Behind a robot's face panel, an 80 g display and a 45 g depth camera must sit at a fixed height and distance in front of two aluminium uprights, with room for their plugs and leads at the back. Take as datum the uprights' front face, the midline, and the axis of two 4 mm pins that stand out of the uprights at ±38 mm: both backs lie 29 mm ahead, the display's M3 threads are at ±48 mm across and 79 and 111 mm up, the camera's at ±30 mm and 50 mm up. The uprights have nut grooves at ±28 and ±48 mm and end 167 mm above the pins, and 1,000 pieces are needed a year.

Two light units share one plane 29 mm in front of the frame, so a hat section in 3 mm S235 does the job. It is laser-cut, given four bends and zinc plated.

The hat's top is the common seat. Behind it, 26 mm of free depth takes plugs and leads, which pass through a 14 mm hole behind each unit. The feet lie on the uprights and take four M5 screws into the outer grooves.

Groove nuts slide, so they can't set the height. Two shallow notches in the lower edge rest on the pins instead, and the mechanic only has to tighten the screws. The bracket is 116 mm wide, which leaves 10 mm from the outer screws to the edge, and 157 mm tall, 10 mm short of the uprights' ends.

The model, in build123d:

```python
"""Face bracket, in the robot's coordinates.

The front is -y and the midline is x = 0. The uprights' front face lies at y = -155 and the pins' axis at z = 985.
"""

from build123d import *

OPENING_Y = 128
EYE_Z = 1080
APERTURE_Z = 1035
TRAY_LEVELS = (741, 970)
TRAY_UNDER = 11
LINER_T = 2
CLEAR = {3: 3.4, 4: 4.5, 5: 5.5, 6: 6.6, 8: 9}  # clearance holes
SIDES = {"left": 1, "right": -1}


def paired(*points):
    """The points and their mirror images across the robot."""
    return [(s * x, *rest) for s in SIDES.values() for x, *rest in points]


SHEET = 3
FACE_SEAT, FACE_FEET, FACE_W, FACE_TOE = -184, (994, 1133), 116, 9
EYE_SCREWS, FACE_CAMERA_SCREWS = paired((48, EYE_Z - 16), (48, EYE_Z + 16)), paired((30, APERTURE_Z))
LINER_Y = OPENING_Y + 2
UPRIGHT_FACE = LINER_Y + LINER_T + SHEET
UPRIGHT = (40, 20)
UPRIGHT_X = 38
SLOT_X = [x for x, in paired((UPRIGHT_X - 10,), (UPRIGHT_X + 10,))]
BRACKET_DROP = 46
SET_PIN = (4, 24)  # diameter and length of the spring pins through the uprights, which set the bracket's height
SET_PIN_Z = {"lower": TRAY_LEVELS[0] - TRAY_UNDER - BRACKET_DROP, "upper": TRAY_LEVELS[1] - TRAY_UNDER - BRACKET_DROP, "face": FACE_FEET[0] - FACE_TOE}
FAR = 1400  # past everything


def outline(corners):
    """A face through corners (x, y) or (x, y, radius)."""
    with BuildSketch() as sketch:
        with BuildLine():
            Polyline(*[c[:2] for c in corners], close=True)
        make_face()
        for x, y, r in [c for c in corners if len(c) > 2]:
            fillet(sketch.vertices().sort_by_distance((x, y, 0))[0], r)
    return sketch.sketch


def folded(points, t):
    """The section of bent sheet that lies to the left of a line of points, with inside radii of one thickness."""
    points = [Vector(p) for p in points]
    lefts = [(b - a).normalized().rotate(Axis.Z, 90) for a, b in zip(points, points[1:])]
    near, far = [], []
    for p, a, b in zip(points, lefts[:1] + lefts, lefts + lefts[-1:]):
        q, turn = p + (a + b) * (t / (1 + a.dot(b))), a.cross(b).Z
        radii = ((), ()) if abs(turn) < 0.001 else ((2 * t,), (t,)) if turn > 0 else ((t,), (2 * t,))
        near.append((p.X, p.Y, *radii[0]))
        far.append((q.X, q.Y, *radii[1]))
    return outline(near + far[::-1])


def holes(*groups):
    """Circles, from groups of (diameter, centres)."""
    with BuildSketch() as sketch:
        for d, centres in groups:
            with Locations(*centres):
                Circle(d / 2)
    return sketch.sketch


def pin_seats(z):
    """Two notches in a bracket's lower edge, which rest on the spring pins."""
    with BuildSketch() as seats:
        with Locations(*paired((UPRIGHT_X, z))):
            SlotOverall(SET_PIN[0] + 0.6, SET_PIN[0])
    return seats.sketch


back, (low, high) = -UPRIGHT_FACE - UPRIGHT[1], FACE_FEET
with BuildPart() as bracket:
    with BuildSketch(Plane.YZ):
        add(folded([(back, low - FACE_TOE), (back, low + 21), (FACE_SEAT + SHEET, low + 21), (FACE_SEAT + SHEET, high - 21), (back, high - 21), (back, high + FACE_TOE)], SHEET))
    extrude(amount=FACE_W / 2, both=True)
    with BuildSketch(Plane.XZ):
        add(holes((CLEAR[5], [(x, z) for x in SLOT_X[1::2] for z in FACE_FEET]), (CLEAR[3], EYE_SCREWS + FACE_CAMERA_SCREWS), (14, [(0, EYE_Z), (0, APERTURE_Z)])))
        add(pin_seats(SET_PIN_Z["face"]))
    extrude(amount=FAR, mode=Mode.SUBTRACT)

result = bracket.part
```
